We need a holder for the upper end of the lead bundle that rises through the robot's hollow first axis. The leads twist up to 170° each way below it, and none of that may pass on to the plugs above.

Take the first axis as datum, x forward. A bought split grommet grips the seven leads on that axis. It needs a 32 mm hole in a 3 mm wall, and its lip is 35 mm across. Two cast posts in the turret offer flat tops at one height, each with an M4 thread, at x = 30, y = ±46. Behind the axis, a motor's flange can come as near as x = −25 at the same height.

The place is dry and covered. Loads are only the leads' weight and twist. 300 a year.

The grommet wants a 3 mm wall and both posts end at one height, so a flat 3 mm plate does the whole job. I cut it by laser from S235 and zinc plate it, since it sits under cover and needs no paint.

The outline is the shortest band round three circles: 42 mm across at the grommet and 12 mm at each screw. The large one leaves 5 mm of steel round the 32 mm hole, and the 35 mm lip rests wholly on it. Its back edge is at x = −21, which keeps 4 mm from the motor at its nearest.

The screw holes are 4.5 mm for M4. That play doesn't matter, because the leads bend far more easily than the plate could be misplaced. No bend or rib is needed for a load this small.

The part in CadQuery (millimetres):

```python
"""J1 lead plate."""

import math
import cadquery as cq

CLEAR = {3: 3.4, 4: 4.5, 5: 5.5, 6: 6.6, 8: 9, 10: 11, 12: 14}


def polar(r, angle, x=0, y=0):
    return x + r * math.cos(math.radians(angle)), y + r * math.sin(math.radians(angle))


J1_GROMMET_D = 32
LEAD_SHEET = 3
TAP_X, TAP_Y = 30, 46

R = J1_GROMMET_D / 2 + 5  # round the grommet
r = 6  # round the screws
# direction of the normal to the upper sloping side
normal = math.degrees(math.atan2(TAP_Y, TAP_X) + math.acos((R - r) / math.hypot(TAP_X, TAP_Y)))

result = (
    cq.Workplane("XY")
    .moveTo(*polar(R, -normal))
    .lineTo(*polar(r, -normal, TAP_X, -TAP_Y))
    .threePointArc(polar(r, -normal / 2, TAP_X, -TAP_Y), (TAP_X + r, -TAP_Y))
    .lineTo(TAP_X + r, TAP_Y)
    .threePointArc(polar(r, normal / 2, TAP_X, TAP_Y), polar(r, normal, TAP_X, TAP_Y))
    .lineTo(*polar(R, normal))
    .threePointArc((-R, 0), polar(R, -normal))
    .close()
    .moveTo(0, 0)
    .circle(J1_GROMMET_D / 2)
    .pushPoints([(TAP_X, -TAP_Y), (TAP_X, TAP_Y)])
    .circle(CLEAR[4] / 2)
    .extrude(LEAD_SHEET)
)
```
